- Outer shell of a small motor's rotor: carries the magnets, closes their magnetic path, and is the surface by which the motor is held.
- Heights are from the motor's mounting face.
- Stator base: ends at 3.6 mm and turns against the ring.
- Cap: a 26.04 mm spigot to be pressed in, its rim resting on the ring's end at 12.3 mm.
- Magnets: 14 neodymium arcs, 4.06 mm wide and 5 mm long, bonded inside at 25.94 mm diameter.
- Holder: a 28 mm bore that opens to 28.6 mm at 7.5 mm. The motor enters with its mounting face first and must stop on that shoulder.
- Load in a landing: 12.3 N of pull towards the mounting face and 0.58 N m of tilt.
- Outdoors, dry. Quantity: 3,000 a year.

The ring must conduct flux, so it is mild steel S235, turned from tube and blackened. Cap and holder leave a wall of just under 1 mm: 26 mm bore, 27.94 mm outside. That is enough. Half a magnet's flux at about 1 T, 2.03 x 5 mm², spreads over 0.97 x 8.3 mm² and gives about 1.3 T, below saturation.

It runs from 4 to 12.3 mm, which leaves a 0.4 mm gap to the stator base and meets the cap's rim.

A plain cylinder would hold in its bore by adhesive alone. So a collar of 28.54 mm, 2 mm long, begins at 7.5 mm and lands on the holder's shoulder. The step is only 0.3 mm high, but runs all the way round, so 12.3 N is a trifle. Both outside diameters leave 0.06 mm for sliding in, and the adhesive goes on the collar.

The part in FreeCAD (millimetres):

```python
"""Flux ring."""

import FreeCAD as App
import Part
from FreeCAD import Vector

MOTOR_D = 28
BOND = 0.06
CAN_D = MOTOR_D - BOND
COLLAR_SEAT_D, COLLAR_Z, COLLAR_L = 28.6, 7.5, 2  # the flux ring's collar stops on a shoulder inside the holder
COLLAR_D = COLLAR_SEAT_D - BOND
RING_Z = 4
CAP_Z = 12.3
RING_BORE = 26
EDGE_BREAK = 0.3

ring = Part.makeCylinder(CAN_D / 2, CAP_Z - RING_Z, Vector(0, 0, RING_Z))
collar = Part.makeCylinder(COLLAR_D / 2, COLLAR_L, Vector(0, 0, COLLAR_Z))
bore = Part.makeCylinder(RING_BORE / 2, CAP_Z - RING_Z + 2, Vector(0, 0, RING_Z - 1))
ring = ring.fuse(collar).removeSplitter().cut(bore)

end_edges = [
    e for e in ring.Edges
    if min(abs(e.CenterOfMass.z - RING_Z), abs(e.CenterOfMass.z - CAP_Z)) < 1e-4
]
ring = ring.makeChamfer(EDGE_BREAK / 2, end_edges)

result = ring
Part.show(result)
```
